In a toy's dart launcher five acetal spring fingers, 72° apart, turn at 30 rpm round a fixed part that must free one dart at a time, and leave a position where no finger is touched. Counting forward from the fingers' tips, each finger is rooted at -26 mm, has a hook at -6 mm that sits 0.8 mm deep in its dart, and over its last 3.4 mm lies 14.9 to 16.1 mm from the axis, narrowing from 3.0 to 2.4 mm in width, with room to lift out to 18.3 mm. The fixed part may reach back under the tips, and has the space from 0 to 3.6 mm inside a barrel of 19.1 mm radius, between ribs 17 mm above and below the axis, each with a notch 3.6 mm wide and 0.6 mm deep in its middle, round a rotor 27.8 mm across that widens to 29.3 mm from 3.0 mm on; 60,000 are needed a year.

One lobe on a ring does it: whichever finger passes is lifted, and the others stay slack. I mould the ring in PA6, which runs well against acetal fingers.

The lobe rises 1.9 mm under the tips. A bending finger moves less nearer its root, so the hook lifts about 1.5 mm: the 0.8 mm it needs, and 0.7 mm for play. The back of the tip then reaches about 18.3 mm, which uses all the room allowed, so the lobe can't be higher.

With its ramps the lobe covers 20° to each side, and a tip adds about 4°, since the ramps start 0.15 mm lower than the tips. That leaves some 24° between neighbouring fingers in which all five lie free.

The ring is 3.2 mm thick, with flats 33.6 mm apart that lie between the barrel's ribs and stop it from turning, so it needs no screws. Its 28.3 mm bore clears the rotor, and a recess in the front face clears the wider part. The gate sits in the middle of a flat, away from the lobe, where the rib's notch takes its stub.

The part in FreeCAD (millimetres):

```python
"""Trip ring. It has z forward along the axis, with the fingers' tips at z = 65. Its recess leaves room round the rotor's wider part for the stub of the rotor's gate; its one lobe lifts each finger in turn."""

import math
import FreeCAD as App
import Part
from FreeCAD import Vector

VESTIGE = 0.6  # the room that a gate's stub is given
MUZZLE_R, FRONT_U = 14.8, 71
BORE_R = 10.5
HOOK_U = 59
DISC_U = 68
FINGER_R = BORE_R + 3.6
LIFT = 1.9
LOBE_ARC = 20
TRIPPING_R = 18.3
TRIP_U = 65.3


def polar(r, degrees):
    return r * math.cos(math.radians(degrees)), r * math.sin(math.radians(degrees))


def prism(points, z0, z1):
    """The outline at z0, drawn to z1."""
    corners = [Vector(x, y, z0) for x, y in points]
    return Part.Face(Part.makePolygon([*corners, corners[0]])).extrude(Vector(0, 0, z1 - z0))


def peg(r, z0, z1):
    """A round pin of radius r on the axis, from z0 up to z1."""
    return Part.makeCylinder(r, z1 - z0, Vector(0, 0, z0))


inner, rest = FINGER_R + 0.05, FINGER_R + 0.8
ramp = [polar(rest - 0.15 + (LIFT + 0.15) * k / 3, -LOBE_ARC + (LOBE_ARC - 2) * k / 3) for k in range(4)]
lobe = [polar(10, -LOBE_ARC), *ramp, *((x, -y) for x, y in ramp[::-1]), polar(10, LOBE_ARC)]

ring = peg(TRIPPING_R + 0.6, TRIP_U, TRIP_U + 3.2)
ring = ring.common(Part.makeBox(50, 33.6, 10, Vector(-25, -16.8, TRIP_U - 3)))
ring = ring.fuse(prism(lobe, HOOK_U + 3.4, TRIP_U)).removeSplitter()
ring = ring.cut(peg(inner, HOOK_U, FRONT_U))
ring = ring.cut(peg(MUZZLE_R + VESTIGE, DISC_U - 0.2, FRONT_U))

result = ring.removeSplitter()
Part.show(result)
```
